This housing carries the spindle of a hand-turned indexing head and stands on its foot or lies on its back. Z runs forward from the back face; angles run anticlockwise from the right, seen from the front. The axis is 150 ± 0.05 mm above the sole.

- Spindle: 120 mm journal at z 55 to 80; thrust faces at z 80 and z 7, 209 and 199 mm across. Plates and clamp shoes between them need 177 mm.
- Stop: 26 mm sleeve at 205°, z 22, from 97 to 146 mm out, under an M30 cap. Its 20 mm lever shaft is parallel to the spindle at x −105.4, y −67.4. An M8 screw at z 68 locks this shaft, from the 115° side.
- Clamp, z 42, tangential, 70 mm out: 16 mm shaft with O-ring at 25°; two M10 adjusters at 205°.
- Vernier: two M4 screws at 112 mm radius, 16° and 34°.
- Table: 16 mm T-slots 100 mm apart, M14 bolts. Two keys, each on an M6 screw: at x ±112 in the back, or at z 16 and 115 in the sole.
- Oiler: 8 mm across, 10 mm long, pressed in on top at z 67.

Jaws at z 223 take 2 kN sideways. Coolant, chips, daily oil; 600 a year.

One body has to locate the spindle, stop and clamp, and sit on a table two ways. I sand cast it in iron: 600 a year pays for a pattern, and iron makes a good plain bearing for a spindle turned by hand. It is stress relieved before machining, so the bore stays true.

The foot runs 149 mm forward, under the chuck. The jaw tips then overhang it by 74 mm; a foot ending at the front face would leave 143 mm. Two ribs tie it to the drum.

Sole and back each have a ground 16 mm key slot. The foot's 18 mm bolt slots reach the T-slots either side of the keyed one. The ears' slots lie in line with the back's key slot, so keys and bolts share one T-slot.

The cored room widens towards the back, so spent oil runs to the rear thrust face. An oil ring 8 mm wide feeds the front one. The clamp shaft's bore opens at 20 degrees, so its O-ring enters uncut.

CAD program (FreeCAD, mm):

```python
"""Housing."""

import FreeCAD as App
import Part
from FreeCAD import Vector
from math import asin, cos, degrees, radians, sin, tan

SCREWS = {4: (0.7, 4.5, 7, 3), 5: (0.8, 5.5, 8.5, 4), 6: (1, 6.6, 10, 5), 8: (1.25, 9, 13, 6), 10: (1.5, 11, 16, 8)}
EDGE = 0.5
CENTRE, FRONT, SLOPE = 150, 80, 25
STOCK, DRAFT = 3, 1
DRUM_R, CROWN_R, FACE_R = 109.5, 111, 105  # the flange overhangs the thrust face, so that coolant drips clear
EAR_X, EAR_T, EAR_SLOPE, WEB_X = 156, 25, 30, 109
FOOT_W, FOOT_L, FOOT_TOP = 254, 149, -128.5
RIB_X, RIB_W, RIB_TOE, RIB_SLOPE = 62, 24, 132, 33
SLOT_W, SEAT_W = 18, 40  # open slots for the M14 bolts of a T-slot 16, or M16
EAR_SLOT, EAR_SEAT = 135, 22
FOOT_SLOT, FOOT_SEAT = (101, 77), -132  # the bolts reach T-slots at the ISO 299 pitch of 100
FOOT_HOLE, FOOT_HOLE_D = (95, 126), 10
LEDGE_X, LEDGE_W, LEDGE_DEEP, LEDGE_Y = 68, 52, 9, -134.5
WINDOW, WINDOW_Z, CORNER = (50, 34), 77, 6.5
KEY_W = 16
KEY_DEEP = 4
KEY_X = 112
FOOT_KEYS = (16, 115)
ROOM_R, ROOM_Z, REAR_R, REAR_Z = 92, 55, 100, 7
OILER_Z, OILER, OILWAY = 67, (8, 10), 5
OIL_RING_R, OIL_RING_W, OIL_DEEP, FEED_D = 80, 8, 1, 4
JOURNAL_R = 60
BRAKE_R = 52
VERNIER_R = (106.3, 117.5)
VERNIER_ARC = 12
VERNIER_SCREW = (112, 9)
MASTER_R = 88
PLUNGER_Z = 22
BOSS_END = 165
PLUNGER_R = 9
PLUNGER_L = 63
TIP_AT = 82
STROKE = 8
SLEEVE_R = 13
SLEEVE_AT = 97
SLEEVE_L = 49
SLEEVE_STOP_R = 10
CAP_THREAD = (30, 1.5)
CAP_L = BOSS_END - TIP_AT - PLUNGER_L - STROKE
INDEX_TEETH = 17
TEETH_Z = (13, 31)
SHAFT_R = 10
SHAFT_AT = (-124, 1 - PLUNGER_R - INDEX_TEETH / 2)
LOCK_Z = 68
LOCK_SEAT = 19
SHOE_Z = 42
CLAMP_X = 70
CLAMP_R = 8
CLAMP_BOSS = 94
LEAD_IN, LEAD_IN_ANGLE = 2, 20  # for the O-ring, to ISO 3601-2
MOUTH_R = CLAMP_R + LEAD_IN * tan(radians(LEAD_IN_ANGLE))
X, Y, Z = Vector(1, 0, 0), Vector(0, 1, 0), Vector(0, 0, 1)


def at(x, y, z, tilt=0):
    """A frame at a point, tilted about X."""
    return App.Placement(Vector(x, y, z), App.Rotation(X, tilt))


SLOPED = App.Placement(Vector(), App.Rotation(Z, SLOPE))
PLUNGER_LINE = SLOPED * App.Placement(Vector(0, 0, PLUNGER_Z), App.Rotation(Y, -90))
SHAFT_LINE = SLOPED * at(*SHAFT_AT, 0)
LOCK_LINE = SHAFT_LINE * at(0, 0, LOCK_Z, -90)
CLAMP_LINE = SLOPED * at(CLAMP_X, 0, SHOE_Z, 90)
ADJUST_LINES = [SLOPED * at(-CLAMP_X, 0, SHOE_Z, a) for a in (-90, 90)]
ADJUST_SEATS = (84, 78)


def polar(r, angle):
    return r * cos(radians(angle)), r * sin(radians(angle))


def placed(shape, frame):
    return shape.transformed(frame.toMatrix())


def point(edge, t=0.5):
    """The point at a fraction of an edge."""
    return edge.valueAt(edge.FirstParameter + t * (edge.LastParameter - edge.FirstParameter))


def new_edges(shape, *sources):
    """The edges of a shape that lie on no edge of its sources."""
    old = Part.Compound([e for s in sources for e in s.Edges if not e.Degenerated])
    edges = [e for e in shape.Edges if not e.Degenerated]
    return [e for e in edges if Part.Vertex(point(e, 0.4)).distToShape(old)[0] > 0.001]


def outline(corners, inset=0):
    """A closed wire round corners (point, radius), given anticlockwise; the inset moves it inwards."""
    ends = []
    for i, (p, r) in enumerate(corners):
        a = (corners[i - 1][0] - p).normalize()
        b = (corners[(i + 1) % len(corners)][0] - p).normalize()
        half, bisector = a.getAngle(b) / 2, (a + b).normalize()
        d = inset if b.cross(a).z > 0 else -inset
        p = p + bisector * (d / sin(half))
        r = r - d if r else 0
        t = r / tan(half)
        ends.append((p + a * t, p + bisector * (r / sin(half) - r), p + b * t, r))
    edges = []
    for i, (start, middle, end, r) in enumerate(ends):
        if r:
            edges.append(Part.Arc(start, middle, end).toShape())
        edges.append(Part.makeLine(end, ends[(i + 1) % len(ends)][0]))
    return Part.Wire(edges)


def turned(outside, inside=None):
    inside = inside or [(0, outside[0][1]), (0, outside[-1][1])]
    points = [Vector(r, 0, z) for r, z in outside + inside[::-1]]
    return Part.Face(Part.makePolygon(points + points[:1])).revolve(Vector(), Z, 360)


def drafted(x0, x1, y0, y1, height, taper):
    """A block on the parting, whose four sides lean inwards."""
    d = height * tan(radians(taper))
    block = Part.makeWedge(x0, -STOCK, -y1, d - y1, x0 + d, x1, height - STOCK, -y0, -y0 - d, x1 - d)
    return block.rotated(Vector(), X, 90)


def slot(width, height):
    """A slot along X, 30 between its centres."""
    r = width / 2
    a, b, c, d = Vector(-15, -r, 0), Vector(15, -r, 0), Vector(15, r, 0), Vector(-15, r, 0)
    wire = Part.Wire([
        Part.makeLine(a, b),
        Part.Arc(b, Vector(15 + r, 0, 0), c).toShape(),
        Part.makeLine(c, d),
        Part.Arc(d, Vector(-15 - r, 0, 0), a).toShape(),
    ])
    return Part.Face(wire).extrude(Vector(0, 0, height))


def rounded(width, length, height):
    """A rectangular block with rounded corners."""
    x, y = width / 2, length / 2
    corners = [(Vector(*p, 0), CORNER) for p in ((-x, -y), (x, -y), (x, y), (-x, y))]
    return Part.Face(outline(corners)).extrude(Vector(0, 0, height))


def seat(frame, r, height):
    return placed(Part.makeCylinder(r, height), frame)


def hole(frame, d, depth):
    return placed(Part.makeCylinder(d / 2, depth, Vector(0, 0, -depth)), frame)


def tapped(frame, d, depth):
    """A blind thread, drilled three pitches deeper."""
    return [hole(frame, d, depth), hole(frame, d - SCREWS[d][0], depth + 3 * SCREWS[d][0])]


def cut_each(shape, tools):
    for tool in tools:
        shape = shape.cut(tool)
    return shape


def break_edges(shape, tools):
    """Cuts the tools out and chamfers the edges that the cut has left."""
    rest = shape.cut(tools)
    return rest.makeChamfer(EDGE, new_edges(rest, shape, *tools))


def lug(x, z, r, y0, y1):
    """A round boss along Y whose flanks run down to the parting."""
    w = r + (z + STOCK) * tan(radians(2 * DRAFT))
    boss = drafted(x - w, x + w, y0, y1, z + r + STOCK, 2 * DRAFT)
    boss = boss.makeFillet(r - EDGE, [e for e in boss.Edges if point(e).z > z + r - 0.01 and abs(point(e).x - x) > 1])
    return boss.makeFillet(3, [e for e in boss.Edges if point(e).z > 0 and abs(point(e).y - (y0 + y1) / 2) > 1])


def blend(casting, shape, radius):
    """Adds a shape to a casting, with a fillet where they meet."""
    joined = casting.fuse(shape).removeSplitter()
    edges = new_edges(joined, casting, shape)
    return joined.makeFillet(radius, [e for e in edges if point(e).z > 0 and abs(point(e).z - FRONT - STOCK) > 0.01])


def shaft_boss(height):
    r0 = 20.5
    r1 = r0 - height * tan(radians(DRAFT))
    end = Part.makeCone(r0, r1, height, Vector(), Z, 180)
    points = [Vector(0, -r0, 0), Vector(0, r0, 0), Vector(0, r1, height), Vector(0, -r1, height)]
    middle = Part.Face(Part.makePolygon(points + points[:1])).extrude(Vector(24, 0, 0))
    ends = [end.rotated(Vector(), Z, 90), end.rotated(Vector(), Z, -90).translated(Vector(24, 0, 0))]
    return placed(middle.multiFuse(ends).removeSplitter(), SHAFT_LINE * at(0, 0, -STOCK))


def vernier_plan(inset, z):
    """The outer part of a sector, with rounded corners; its inner end lies within the drum."""
    r, corner, half = VERNIER_R[1] + 2, 5, VERNIER_ARC + 2
    lean = degrees(asin(corner / (r - corner)))
    starts, rounds = [], []
    for s in (-1, 1):
        starts.append(Vector(*polar(JOURNAL_R, s * half), z) - Vector(*polar(inset, s * (half + 90)), 0))
        centre = Vector(*polar(r - corner, s * (half - lean)), z)
        angles = (half + 90, half + 45 - lean / 2, half - lean)
        rounds.append([centre + Vector(*polar(corner - inset, s * a), 0) for a in angles])
    low, high = rounds
    wire = Part.Wire([
        Part.makeLine(starts[0], low[0]),
        Part.Arc(*low).toShape(),
        Part.Arc(low[2], Vector(r - inset, 0, z), high[2]).toShape(),
        Part.Arc(*high[::-1]).toShape(),
        Part.makeLine(high[0], starts[1]),
        Part.makeLine(starts[1], starts[0]),
    ])
    return wire.rotated(Vector(), Z, SLOPE)


def web_plan(inset, z):
    """The outline of ears and web; its lower end stays upright within the foot."""
    peak, fall = CROWN_R / cos(radians(EAR_SLOPE)), tan(radians(EAR_SLOPE))
    side = [
        (EAR_X, peak - EAR_X * fall, 10),
        (EAR_X, EAR_X * fall - peak, 10),
        (WEB_X, WEB_X * fall - peak, 10),
        (WEB_X, -140 - inset, 0),
    ]
    plan = [(0, peak, CROWN_R), *[(-x, y, r) for x, y, r in side], *side[::-1]]
    return outline([(Vector(x, y, z), r) for x, y, r in plan], inset)


def housing_casting():
    high = FRONT + 2 * STOCK
    foot = drafted(-FOOT_W / 2, FOOT_W / 2, FOOT_TOP - 27, FOOT_TOP, FOOT_L + STOCK, DRAFT)
    foot = foot.makeFillet(10, [e for e in foot.Edges if point(e).z > FOOT_L - 0.01 and abs(point(e).x) > 1])
    face = max(foot.Faces, key=lambda f: f.CenterOfMass.y)
    foot = foot.makeFillet(3, [e for e in face.Edges if point(e).z > 0])

    rib = drafted(RIB_X - RIB_W / 2, RIB_X + RIB_W / 2, -140, -70, FOOT_L, DRAFT)
    above = Part.makeBox(200, 400, 200, Vector(0, -200, 0))
    rib = rib.cut(placed(above, at(0, -130, RIB_TOE, RIB_SLOPE - 90)))
    face = max(rib.Faces, key=lambda f: f.CenterOfMass.z)
    rib = rib.makeFillet(5, sorted(face.Edges, key=lambda e: e.Length)[-2:])
    ribs = rib.fuse(rib.mirror(Vector(), X))

    # for the plunger and the index shaft
    plunger_boss = lug(0, PLUNGER_Z, 21, 90, BOSS_END + STOCK).rotated(Vector(), Z, SLOPE + 90)
    bosses = blend(shaft_boss(high), plunger_boss, 6)

    # for the vernier
    pad = Part.makeLoft([vernier_plan(0, -STOCK), vernier_plan(high * tan(radians(DRAFT)), high - STOCK)], True, True)

    # drum and back plate; their seam lies under the vernier's pad
    section = [(0, -STOCK), (200, -STOCK), (200, EAR_T), (DRUM_R, EAR_T), (DRUM_R - 1, FRONT + STOCK), (0, FRONT + STOCK)]
    section = outline([(Vector(r, 0, z), 10 if (r, z) == (DRUM_R, EAR_T) else 0) for r, z in section])
    drum = Part.Face(section).revolve(Vector(), Z, 360).rotated(Vector(), Z, SLOPE)

    # ears and web
    top = web_plan((high + 4) * tan(radians(DRAFT)), high + 4 - STOCK)
    casting = drum.common(Part.makeLoft([web_plan(0, -STOCK), top], True, True))
    flanks = [f for f in casting.Faces if f.BoundBox.ZMin < 0 < f.BoundBox.ZMax]
    rims = [e for f in flanks for e in f.Edges if e.BoundBox.ZMin > EAR_T - 1 and point(e).y > -138]
    casting = casting.makeFillet(4, rims)

    casting = blend(casting, foot, 5)
    casting = blend(casting, ribs, 4)
    # chamfer of the drum
    bevel = turned([(DRUM_R + 3, FRONT - 4), (DRUM_R + 4, FRONT + 10)], [(FACE_R + 4, FRONT - 4), (FACE_R - 10, FRONT + 10)])
    casting = casting.cut(bevel.rotated(Vector(), Z, SLOPE))
    casting = blend(casting, placed(lug(-CLAMP_X, SHOE_Z, 12, 50, 95), SLOPED), 8)
    casting = blend(casting, placed(lug(CLAMP_X, SHOE_Z, 14, -CLAMP_BOSS - STOCK, -50), SLOPED), 5)
    casting = blend(casting, bosses, 5)
    return blend(casting, pad, 4)


def housing_room():
    # The cored room for shoes and plates; its draft leads the journal's spent oil to the rear thrust face
    room = turned([(ROOM_R, -STOCK), (ROOM_R - 2, ROOM_Z)])
    room = room.makeFillet(5, [e for e in room.Edges if e.CenterOfMass.z > ROOM_Z - 0.01])
    return room.fuse(turned([(JOURNAL_R - STOCK, ROOM_Z), (JOURNAL_R - STOCK - 1, FRONT + STOCK)])).removeSplitter()


VERNIER_HOLES = [polar(VERNIER_SCREW[0], SLOPE + s * VERNIER_SCREW[1]) for s in (-1, 1)]

boss_end = PLUNGER_LINE * at(0, 0, BOSS_END)
housing = housing_casting().cut(housing_room())

# front face, between the ribs
front = Part.makeCylinder(DRUM_R + 3, 10, Vector(0, 0, FRONT))
front = front.fuse(Part.makeBox(2 * EAR_X, 180, 10, Vector(-EAR_X, -90, FRONT))).removeSplitter()
housing = break_edges(housing, [front])

# bolt slots and their seats
for width, ear, foot in ((SLOT_W, -10, -CENTRE - 10), (SEAT_W, EAR_SEAT, FOOT_SEAT)):
    housing = break_edges(housing, [placed(slot(width, 40), at(s * (EAR_SLOT + 15), 0, ear)) for s in (-1, 1)])
    frames = [at(s * (FOOT_SLOT[0] + 15), foot, FOOT_SLOT[1], 90) for s in (-1, 1)]
    housing = break_edges(housing, [placed(slot(width, -35), frame) for frame in frames])

# ledges for strap clamps
ledge = rounded(LEDGE_W, 2 * LEDGE_DEEP, -10)
housing = break_edges(housing, [placed(ledge, at(s * LEDGE_X, LEDGE_Y, FOOT_L, 90)) for s in (-1, 1)])

window = placed(rounded(*WINDOW, -50), at(0, -CENTRE - 25, WINDOW_Z, 90))
foot_holes = [hole(at(s * FOOT_HOLE[0], -CENTRE - 25, FOOT_HOLE[1], 90), FOOT_HOLE_D, 50) for s in (-1, 1)]
housing = break_edges(housing, [window, *foot_holes])

key = Part.makeBox(KEY_W, 20, 2 * FOOT_L + 2, Vector(-KEY_W / 2, KEY_DEEP - CENTRE - 20, -FOOT_L - 1))
housing = break_edges(housing, [key])
for z in FOOT_KEYS:
    housing = cut_each(housing, tapped(at(0, KEY_DEEP - CENTRE, z, 90), 6, 10))

housing = housing.common(Part.makeBox(500, 400, 300, Vector(-250, -CENTRE, 0)))

key = Part.makeBox(2 * EAR_X, KEY_W, 2 * KEY_DEEP, Vector(-EAR_X, -KEY_W / 2, -KEY_DEEP))
keyed = housing.cut(key)
key_ends = [e for e in new_edges(keyed, housing, key) if abs(point(e).z - KEY_DEEP) < 0.001 and abs(point(e).x) > KEY_X]
housing = keyed.makeChamfer(EDGE, key_ends)
for x in (-KEY_X, KEY_X):
    housing = cut_each(housing, tapped(at(x, 0, KEY_DEEP, 180), 6, 10))

housing = housing.cut(turned([
    (REAR_R, 0),
    (REAR_R, REAR_Z),
    (JOURNAL_R, REAR_Z),
    (JOURNAL_R, FRONT - EDGE),
    (JOURNAL_R + EDGE, FRONT),
]))

lock_end = LOCK_LINE * at(0, 0, LOCK_SEAT)
clamp_end = CLAMP_LINE * at(0, 0, CLAMP_BOSS)
housing = cut_each(housing, [
    placed(Part.makeBox(60, 50, 10, Vector(-30, -25, 0)), boss_end),
    hole(boss_end, CAP_THREAD[0], CAP_L + 3),
    hole(boss_end, CAP_THREAD[0] - CAP_THREAD[1], BOSS_END - SLEEVE_AT - SLEEVE_L),
    hole(boss_end, 2 * SLEEVE_R, BOSS_END - SLEEVE_AT),  # the sleeve is pressed down to this shoulder
    hole(boss_end, 2 * SLEEVE_STOP_R, BOSS_END - MASTER_R),
    hole(SHAFT_LINE * at(0, 0, FRONT), 2 * SHAFT_R, FRONT - TEETH_Z[0] + 2),
    seat(lock_end, 7.5, 6),
    hole(lock_end, 8, LOCK_SEAT),
    seat(clamp_end, CLAMP_R + 2, 6),
    hole(clamp_end, 2 * CLAMP_R, 54),
    placed(Part.makeCone(CLAMP_R, MOUTH_R, LEAD_IN, Vector(0, 0, -LEAD_IN)), clamp_end),
])
centre = clamp_end.multVec(Vector(0, 0, -LEAD_IN / 2))
cones = [f for f in housing.Faces if isinstance(f.Surface, Part.Cone)]
lead_in = min(cones, key=lambda f: (f.CenterOfMass - centre).Length)
housing = housing.makeFillet(EDGE, [e for e in lead_in.Edges if not isinstance(e.Curve, Part.Line)])

for line, depth in zip(ADJUST_LINES, ADJUST_SEATS):
    frame = line * at(0, 0, depth)
    housing = cut_each(housing, [seat(frame, 6, 65), hole(frame, 10, depth - 48)])

oiler = at(0, DRUM_R, OILER_Z, -90)
housing = cut_each(housing, [hole(oiler, OILER[0], OILER[1] + 1), hole(oiler, OILWAY, DRUM_R - BRAKE_R)])

# oil ring of the thrust face, fed from the oilway
oil_ring = Part.makeCylinder(OIL_RING_R + OIL_RING_W / 2, OIL_DEEP, Vector(0, 0, FRONT - OIL_DEEP))
oil_ring = oil_ring.cut(Part.makeCylinder(OIL_RING_R - OIL_RING_W / 2, OIL_DEEP, Vector(0, 0, FRONT - OIL_DEEP)))
housing = cut_each(housing, [oil_ring, hole(at(0, OIL_RING_R, FRONT), FEED_D, FRONT - OILER_Z)])

for x, y in VERNIER_HOLES:
    housing = cut_each(housing, tapped(at(x, y, FRONT), 4, 8))

housing = housing.removeSplitter()
to_boss_end = boss_end.inverse()
machined = []
for e in housing.Edges:
    if not e.Degenerated:
        p = point(e)
        if min(abs(p.z), abs(p.y + CENTRE), abs(to_boss_end.multVec(p).z)) < 0.001:
            machined.append(e)
result = housing.makeChamfer(EDGE, machined)
Part.show(result)
```
